This lid covers the service opening over the robot's electronics, right under the food shelves. Soup will land on it and must not get in.

Datum: the deck's flat top, at the robot's centre. Round the opening the deck has an upstand 4 mm high. Its outside is a 437 mm disc cut straight 134.5 mm to front and rear, with 16.5 mm corners. Four M6 threads lie under it, 194 mm to each side and 67 mm to front and rear.

The deck is flat out to a radius of 226 mm. Kerbs rise 148 mm to front and rear, and drip edges hang 16 mm above the deck from 140 mm outward. The lid comes out sideways under a shelf whose lowest parts are 24 mm above the deck.

A hand may lean on it with 50 N; leads run 7 mm below the upstand's top. 1,000 a year.

To keep soup out without a gasket, the lid works like the lid of a tin. Its rim drops outside the upstand, so liquid would have to climb 4 mm to get in. The rim has 0.5 mm of play round the upstand and stops 0.5 mm above the deck, so the lid always rests on the upstand. The rim doesn't guard the four screw holes, though: soup standing on the lid would seep under bare heads and down the 0.3 mm gap round each screw. So each head is bedded in an unbroken ring of silicone sealant, of the neutral-curing kind, as the vapour of the acid kind corrodes electronics. Whenever the lid has been off, the old sealant is cleaned away and a new ring laid.

It is moulded in ABS, which gives floor, rim and countersinks in one shot. The outline is a 444 mm disc cut at 138 mm, inside the flat deck and the drip edges. The whole lid is 7.5 mm high, so it lifts over the upstand and slides out under the shelf.

The floor is 4 mm thick, which also sinks the M6 heads flush, so nothing catches a cloth. By the formula for a plate on its edges, 50 N in the middle bends it by about 4 mm, short of the leads. The top edge is rounded 3 mm for wiping.

CAD program (OpenSCAD, mm):

```openscad
// Deck lid.

$fn = 96;

DRAFT = 1;
WALL = 3;
DECK_LID_R = 222;
DECK_LID_T = 4;
DECK_LID_END = 138;
DECK_LID_CORNER = 20;
UPSTAND = 4;
LID_PLAY = 0.5;
DECK_POST_AT = [194, 67];
CLEAR = 6.6;                    // M6, ISO 273 medium
SUNK_HEAD = 13.44;              // M6, ISO 10642
CORNERS = [[-1, -1], [1, -1], [1, 1], [-1, 1]];

TOP_FILLET = 3;
FILLET_STEPS = 10;
eps = 0.01;

module four(x, y) {
    for (c = CORNERS)
        translate([c[0] * x, c[1] * y, 0]) children();
}

// Half section of a drafted disc standing on y = 0, with its top edge rounded.
module drafted_section(r, high, round) {
    cx = r - (high - round) * tan(DRAFT) - round / cos(DRAFT);
    edge = round > 0
        ? [for (i = [0 : FILLET_STEPS])
            let (a = DRAFT + (90 - DRAFT) * i / FILLET_STEPS)
            [cx + round * cos(a), high - round + round * sin(a)]]
        : [[r - high * tan(DRAFT), high]];
    polygon(concat([[0, 0], [r, 0]], edge, [[0, high]]));
}

// A drafted disc cut straight at y = +-end, with round corners.
module deck_lid_block(high, grow = 0, round = 0) {
    corner_y = DECK_LID_END - DECK_LID_CORNER;
    corner_at = DECK_LID_R - DECK_LID_CORNER;
    corner_x = sqrt(pow(corner_at, 2) - pow(corner_y, 2));
    half_angle = asin(corner_y / corner_at);

    hull() {
        four(corner_x, corner_y)
            rotate_extrude()
                drafted_section(DECK_LID_CORNER + grow, high, round);
        for (side = [0, 180])
            rotate([0, 0, side - half_angle])
                rotate_extrude(angle = 2 * half_angle, $fn = 360)
                    drafted_section(DECK_LID_R + grow, high, round);
    }
}

module countersunk_hole(d, head, depth) {
    translate([0, 0, -depth - eps])
        cylinder(d = d, h = depth + 2 * eps);
    translate([0, 0, -(head - d) / 2])
        cylinder(r1 = d / 2, r2 = head / 2 + eps, h = (head - d) / 2 + eps);
}

// Its top is z = 0.
module deck_lid_body() {
    high = DECK_LID_T + UPSTAND - LID_PLAY;
    difference() {
        translate([0, 0, -high])
            deck_lid_block(high, round = TOP_FILLET);
        four(DECK_POST_AT[0], DECK_POST_AT[1])  // each head is bedded in silicone sealant
            countersunk_hole(CLEAR, SUNK_HEAD, DECK_LID_T);
    }
}

module deck_lid_room() {
    translate([0, 0, -DECK_LID_T - UPSTAND])
        deck_lid_block(UPSTAND, grow = -WALL);
}

difference() {
    deck_lid_body();
    deck_lid_room();
}
```
